A machine guard stands on posts with clear panes between them. Each bay needs a bar along its foot.

- Posts: 50 x 50 mm steel tube, 990 mm between centres.
- The bar's outer face lies flush with the posts' outer faces, because a flat pane covers both.
- Its underside is 175 mm above the floor, which keeps the gap below 180 mm.
- Somebody will step on it: 900 N at mid-span, without lasting bend and with less than 2 mm of sag.
- It also holds the posts at their spacing, permanently.
- Dry hall, wet floor cleaning.
- 180 a year.

The person's foot sets the section. Taken as a beam on two supports, 900 N in the middle of 940 mm gives 212 N m. Square S235 tube of 40 x 40 x 2 mm carries this at about 61 MPa and sags 1.1 mm. A 25 x 25 x 2 tube would hold too, at about 178 MPa, but would sag 5 mm.

Posts 990 mm apart and 50 mm wide leave 940 mm between their faces, and that is the length. Both ends are sawn square and welded to the posts, so the bar keeps their spacing. The flat outer side lines up with the posts and backs the pane's lower edge. There are no holes for cleaning water to enter.

The model, in build123d:

```python
"""Wide sill, drawn upright: its length runs along z, and its middle is the origin. In the guard it lies level, its middle 195 above the floor."""

from collections import namedtuple
from build123d import *

Stock = namedtuple("Stock", "w h wall", defaults=(0, 0))
TUBE_40 = Stock(40, 40, 2)
POST = Stock(50, 50, 2)


def section(stock):
    """The cross-section of a bar or tube."""
    with BuildSketch() as sketch:
        if not stock.h:
            Circle(stock.w / 2)
            if stock.wall:
                Circle(stock.w / 2 - stock.wall, mode=Mode.SUBTRACT)
        elif 0 < stock.wall < 6:
            RectangleRounded(stock.w, stock.h, 2 * stock.wall)
            RectangleRounded(stock.w - 2 * stock.wall, stock.h - 2 * stock.wall, stock.wall, mode=Mode.SUBTRACT)
        else:
            Rectangle(stock.w, stock.h)
            if stock.wall:
                Rectangle(stock.w - 2 * stock.wall, stock.h - 2 * stock.wall, mode=Mode.SUBTRACT)
    return sketch.sketch


def bay_bar(stock, pitch):
    with BuildPart() as piece:
        extrude(section(stock), (pitch - POST.w) / 2, both=True)
    return piece.part


with BuildPart() as piece:
    add(bay_bar(TUBE_40, 990))

result = piece.part
```
